When a fuse blade leaves its jaw under load, an arc follows it. Three of these plates, stacked 4 mm apart above the jaw, must pull the arc in, split it and cool it. Datum: front end of the plate's groove, on the centre line; y to the rear.

1. Grooves in a plastic hood: 22.9 wide over their floors and 1.1 high, open at the rear, where the plate goes in.
2. The blade, 6 thick, passes through the stack at right angles to the plates. Its end reaches y 4.
3. The hood's outer rear face is at y 22.4. Plates stay at least 5 mm inside it, and gas leaves that way.
4. Each plate must hold without a separate fastener against gas pressure and shaking.
5. Hot gas and moist air must not rust it.

Make 540,000 a year.

The plate has to be magnetic to draw the arc in, so it is mild steel, 1 mm thick, blanked and then nickel-plated against rust.

It is 23 mm wide and 16 long, which leaves 6.4 mm to the hood's rear face. The notch in front is 9 mm wide for the first 4 mm, so the blade passes with 1.5 mm on each side. Behind the blade's end it narrows to a rounded tip about 8.5 mm deep, and the arc runs into that tip, away from the blade.

The plate holds itself. Its sides are a light press in the groove, and a barb on each edge stands out to 23.4 mm over both. The barbs slope toward the front and end in a sharp step at the rear, so the plate slides in but bites the plastic if pushed back. Behind them it narrows to 22.6 mm. The other outer corners are rounded by 1 mm, so tumbling must leave the barbs sharp.

CAD program (OpenSCAD, mm):

```openscad
// Arc plate.

$fn = 96;

ARC_T = 1;
ARC_W = 23;
ARC_L = 16;
ARC_R = 1;
ARC_BARB = [[ARC_W / 2, 11, 0], [ARC_W / 2 + 0.2, 13, 0], [ARC_W / 2 - 0.2, 13, 0]];  // bites into the groove's floor
ARC_HALF = [
    [0, 9, ARC_R],
    [4.5, 4, ARC_R],
    [4.5, 0, ARC_R],
    [ARC_W / 2, 0, ARC_R],
    each ARC_BARB,
    [ARC_W / 2 - 0.2, ARC_L, ARC_R]
];  // x, y, corner radius
ARC_OUTLINE = [
    each ARC_HALF,
    for (i = [len(ARC_HALF) - 1 : -1 : 1]) [-ARC_HALF[i][0], ARC_HALF[i][1], ARC_HALF[i][2]]
];

function xy(p) = [p[0], p[1]];
function unit(v) = v / norm(v);

// The points of one corner: the corner itself, or an arc tangent to both its sides.
function corner(before, p, after, radius) =
    radius == 0 ? [p] :
    let (
        u = unit(before - p),
        v = unit(after - p),
        angle = acos(u * v),
        centre = p + unit(u + v) * radius / sin(angle / 2),
        start = p + u * radius / tan(angle / 2) - centre,
        from = atan2(start[1], start[0]),
        sweep = (cross(u, v) < 0 ? 1 : -1) * (180 - angle),
        steps = ceil($fn * abs(sweep) / 360)
    )
    [for (i = [0 : steps]) centre + radius * [cos(from + sweep * i / steps), sin(from + sweep * i / steps)]];

// A flat blank from points [x, y, corner radius].
module rounded_outline(outline) {
    n = len(outline);
    polygon([
        for (i = [0 : n - 1])
            each corner(xy(outline[(i + n - 1) % n]), xy(outline[i]), xy(outline[(i + 1) % n]), outline[i][2])
    ]);
}

linear_extrude(height = ARC_T)
    rounded_outline(ARC_OUTLINE);
```
